- Carries and drives one wheel of a 250 kg skid-steered mower.
- Datum: the outer face of the side plate; outward is positive.
- Gearbox: hollow shaft, 25 bore with an 8 mm keyway, from -94.5 to -2.5. It must be free to float endwise.
- Bearing: 25 bore, 37 wide, from +1 to +38. It alone locates the axle, and its inner rings must be clamped endwise.
- A loose spacer fills +38 to +51.
- Hub: 25 bore with an 8 mm keyway, from +51 to +85, fitted and removed from outside.
- A heavy washer, 17 bore, 40 across and 6 thick, lies between hub and nut, from +85 to +91.
- The axle goes in through a 46 mm opening behind the bearing.
- Torque: 105 N m steady, 130 peak, both ways.
- Wheel load: 1,226 N at +90, plus 736 N sideways at the tyre, 190 below the axis.
- Yearly need: 1,200.

One nut should clamp everything. I put a collar, 32 mm across and 3 thick, behind the bearing and an M16 thread at the outer end. The nut pulls hub, spacer and inner rings against the collar. It must never go on without its washer: it is only 24 across flats over a 25 mm bore, and the thread starts at +87, 2 mm beyond the hub. The collar stops 0.5 mm short of the gearbox shaft, which stays free on its key.

Bending at the bearing's middle is 736 × 0.19 + 1,226 × 0.07 = 226 N m. On a 25 mm shaft that is 147 MPa, and 130 N m of torque adds 42 MPa of shear; C45 carries both. The hub's keyway is 28 mm long, with 20 straight. At 130 N m the key's side sees about 170 MPa, so I would not shorten it.

The axle is turned in two set-ups and its keyways are milled. Only the bearing seat is ground, to 25.01 mm. The rest is 24.96, so gearbox and hub slide on by hand. Zinc covers all but the seat.

The part in CadQuery (millimetres):

```python
"""Axle. The hub nut clamps hub, spacer and the bearing's inner rings against its collar."""

import cadquery as cq

HALF_WIDTH = 380
SIDE_PLATE = 6
HALF_INSIDE = HALF_WIDTH - SIDE_PLATE
GEAR_WIDTH = 85
GEAR_HUB = 92
GEAR_X = HALF_INSIDE - GEAR_WIDTH / 2
AXLE, AXLE_PLAY, COLLAR, COLLAR_THICK = 25, 0.04, 32, 3
BEARING_WIDTH = 37
INNER_FIT = 0.01
KEY_WIDTH = 8
KEY_HEIGHT = 7
KEY_DEPTH = 4
AXLE_START, BEARING_AT = GEAR_X - HALF_WIDTH - GEAR_HUB / 2, 1  # the bearing locates the axle; the gearbox's hollow shaft floats on its key
BEARING_END = BEARING_AT + BEARING_WIDTH
HUB_END = 85
AXLE_END = 113
KEYWAYS = [(-48, 63), (67, 28)]  # middle and length


def half_section(points):
    """Radius and height, to be revolved about z."""
    return cq.Workplane("XZ").polyline(points).close()


slip, seat, collar, neck, back = (AXLE - AXLE_PLAY) / 2, (AXLE + INNER_FIT) / 2, COLLAR / 2, HUB_END - 1, BEARING_AT - COLLAR_THICK
axle = half_section([(0, AXLE_START), (slip - 1, AXLE_START), (slip, AXLE_START + 1), (slip, back), (collar - 0.5, back), (collar, back + 0.5), (collar, BEARING_AT), (seat, BEARING_AT),
                     (seat, BEARING_END - 1), (slip, BEARING_END), (slip, neck - 1), (slip - 1, neck), (6.5, neck), (6.5, neck + 3), (8, neck + 3), (8, AXLE_END - 1.5), (6.5, AXLE_END), (0, AXLE_END)]).revolve(360, (0, 0, 0), (0, 1, 0))

key_seat = cq.Plane(origin=(AXLE / 2 - KEY_DEPTH, 0, 0), xDir=(0, 0, 1), normal=(1, 0, 0))
for middle, length in KEYWAYS:
    axle = axle.cut(cq.Workplane(key_seat).center(middle, 0).slot2D(length, KEY_WIDTH).extrude(KEY_HEIGHT))

result = axle
```
